This tube carries the front glass of a zoom lens and slides 66 mm out of a fixed sleeve. Sizes in mm; z runs forward from the plane of its follower pins.

- Glass cell, 140 g: its shoulder rests at z 88.5. Behind that are a 1.3 relief, an M69 x 0.75 thread, 3.7 long, and a 68.14 pilot, reaching 12 back in all.
- Cam tube inside: three cams at 120°, 5° wide, tops at radius 33.05, rising 66 in 96°. Steel pins, 2.5 x 4, run on both sides of each, with tips at radius 31.75.
- Sleeve, barrel in: mouth bored 70.92 at z 86.1 to 88.6. Behind a shoulder at z 68.3 the bore is 72.5, widening rearward. The shoulder stops the barrel 0.1 past its stroke.
- Two opposite slots in the sleeve, 2.56 wide, take like pins with tips at radius 37.75.
- A gear turns 4.3 behind the pins.
- Loads: 2 N moving, 20 N when pushed.
- 60,000 a year.

Polycarbonate keeps the moving mass low, and a mould gives the long thin tube cheaply in one shot. Slides form the outside, so it stays a true 70.8 mm with no draft and runs in the sleeve's mouth with 0.06 mm all round. The bore does need draft: it opens from 66.4 mm at the pins to 68 mm at the front, and clears the cams by 0.15 mm.

A drafted bore can't centre glass. The front 12.5 mm is therefore bored to 68.2 mm on a lathe and threaded M69, which leaves 0.9 mm of wall outside the thread.

The rear end is a flange 5.2 mm long with a 3 mm wall, thick enough to hold the pins. Its front face is 2.2 mm ahead of them and meets the sleeve's shoulder at 66.1 mm. The eight holes are drilled 2.55 mm, so each pin can be set true while its glue cures.

The part in OpenSCAD (millimetres):

```openscad
// Front barrel. z runs forward; the plane of the pins lies at z = -10 here, so every z is 10 less than in the brief.

$fn = 96;
BARREL_FN = 360;  // for the large radii
eps = 0.01;

THIRDS = [0, 120, 240];
BARREL_R = 35.4;
BARREL_Z = [-13, 78.5];
STROKE = 66;
CAM_TURN = 96;

// followers and keys: steel pins, set against a master cam while their glue cures
STUD_D = 2.5;
STUD_LONG = 4;
STUD_HOLE = 2.55;
STUD_SPARE = 0.6;
STUD_PLAY = 0.01;
KEY_R = 37.75;

FLANGE_END = -7.8;
THREAD_D = 69;
THREAD_Z = 73.5;
BARREL_STUD_Z = -10;

function degrees(a) = a * 180 / PI;
function radians(a) = a * PI / 180;

// A follower on each side of each cam, just touching it: [radius, angle] of each. tip: the radius at which it bears.
function studs(tip, half_cam, stroke) =
    let (side = half_cam + degrees((STUD_D / 2 + STUD_PLAY) * norm([1 / tip, radians(CAM_TURN / stroke)])))
    [for (third = THIRDS, s = [-1, 1]) [tip, 90 + third + s * side]];

OUTER_CAM_HALF = 2.5;
CELL_R = 34.1;
CELL_END = 66;
BARREL_STUDS = concat(
    studs(31.75, OUTER_CAM_HALF, STROKE),
    [for (a = [0, 180]) [KEY_R - STUD_LONG, a]]
);

module stud_hole(r, angle) {
    rotate([0, 0, angle])
        translate([r - STUD_SPARE, 0, BARREL_STUD_Z])
            rotate([0, 90, 0])
                cylinder(d = STUD_HOLE, h = STUD_LONG + 2 * STUD_SPARE);
}

module barrel_moulding() {
    z0 = BARREL_Z[0];
    z1 = BARREL_Z[1];
    rotate_extrude($fn = BARREL_FN)
        polygon([
            [33.24, z0],
            [36.19, z0],
            [36.19, BARREL_STUD_Z],
            [36.17, FLANGE_END],
            [BARREL_R, FLANGE_END],
            [BARREL_R, z1],
            [33.98, z1],
            [33.2, BARREL_STUD_Z]
        ]);
}

module cell_bore() {
    translate([0, 0, CELL_END])
        cylinder(r = CELL_R, h = BARREL_Z[1] - CELL_END + eps, $fn = BARREL_FN);
}

module thread_bore() {
    translate([0, 0, THREAD_Z - 1.5])
        cylinder(d = THREAD_D, h = BARREL_Z[1] - THREAD_Z + 1.5 + eps, $fn = BARREL_FN);
}

difference() {
    barrel_moulding();
    cell_bore();
    thread_bore();
    for (stud = BARREL_STUDS)
        stud_hole(stud[0], stud[1]);
}
```
